- Turns a shaft's rotation into a 10 mm piston stroke, and balances the crank.
- Datum: shaft axis; z 0 at the shaft's shoulder, positive outward.
- Shaft: 11.97 mm diameter, with a flat 5 mm from the axis from z 12.5 outward, square to the throw.
- Rod bearing: 25 mm bore, 12 mm wide, from z 0.5 to 12.5, pressed on from the shoulder's side. Its inner ring is 32 mm outside.
- Fan: its hub rests against this part at z 23.5.
- Surrounding barrel: 57 mm radius.
- A key reaches the part from the flat's side, at z 18.5.
- Speed 1,400 rpm; 890 N on the bearing; torque pulses of 4 N m.
- It should offset its own eccentric mass and some of the piston's.
- 40,000 needed yearly.

Journal and counterweight both have outlines that are constant along the shaft, which suits pressed and sintered steel: one outline for each level and no undercut. At 40,000 a year the die set pays.

The journal stands 5 mm off the shaft axis, is 12.5 mm long and is ground to 25.01 mm for a press fit. A 1 mm collar, 29 mm across, stops the bearing's inner ring and keeps the weight off its outer one. Beyond it the counterweight is 10 mm thick and reaches 31 mm radius opposite the throw, well inside the barrel.

A tapped M5 hole through the weight's hub lets a set screw bear on the shaft's flat, where the key can reach it.

The weak place is the journal's thin side, where only 1.5 mm remains round the 12 mm bore. The shaft supports it from inside, and a longer throw would thin it further.

The part in CadQuery (millimetres):

```python
"""Eccentric."""

import cadquery as cq

ROD_BEARING = (25, 47, 12)
THROW = 5
JOURNAL_L, COLLAR_T, WEIGHT_T, WEIGHT_R, CHEEK_R = 12.5, 1, 10, 31, 14.5
JOURNAL_D, CRANK_BORE = ROD_BEARING[0] + 0.01, 12
CRANK_L = JOURNAL_L + COLLAR_T + WEIGHT_T


def eccentric_blank(stock=0, bore=CRANK_BORE):
    """As it is pressed: journal, collar and counterweight."""
    journal = (
        cq.Workplane("XY", origin=(THROW, 0, 0))
        .circle(JOURNAL_D / 2 + stock)
        .extrude(JOURNAL_L)
    )
    collar = (
        cq.Workplane("XY", origin=(THROW, 0, JOURNAL_L))
        .circle(CHEEK_R)
        .extrude(COLLAR_T)
    )

    weight_plane = cq.Workplane("XY", origin=(0, 0, JOURNAL_L + COLLAR_T))
    half = (
        weight_plane.center(-6 - WEIGHT_R, 0)
        .rect(2 * WEIGHT_R, 2 * WEIGHT_R)
        .extrude(WEIGHT_T)
    )
    cheek = weight_plane.slot2D(
        2 * THROW + 4 + 2 * CHEEK_R + 4, 2 * CHEEK_R + 4
    ).extrude(WEIGHT_T)
    weight = (
        weight_plane.circle(WEIGHT_R)
        .extrude(WEIGHT_T)
        .intersect(half)
        .union(cheek)
        .edges("|Z")
        .edges(cq.selectors.BoxSelector((-6.1, -WEIGHT_R, 0), (-5.9, WEIGHT_R, CRANK_L)))
        .fillet(2)
    )

    crank_bore = cq.Workplane("XY").circle(bore / 2).extrude(CRANK_L)
    return journal.union(collar).union(weight).cut(crank_bore)


screw_hole = (
    cq.Workplane("XZ", origin=(0, -CHEEK_R - 2, CRANK_L - WEIGHT_T / 2))
    .circle(2.5)
    .extrude(-CHEEK_R)
)
eccentric = eccentric_blank().cut(screw_hole)

result = eccentric
```
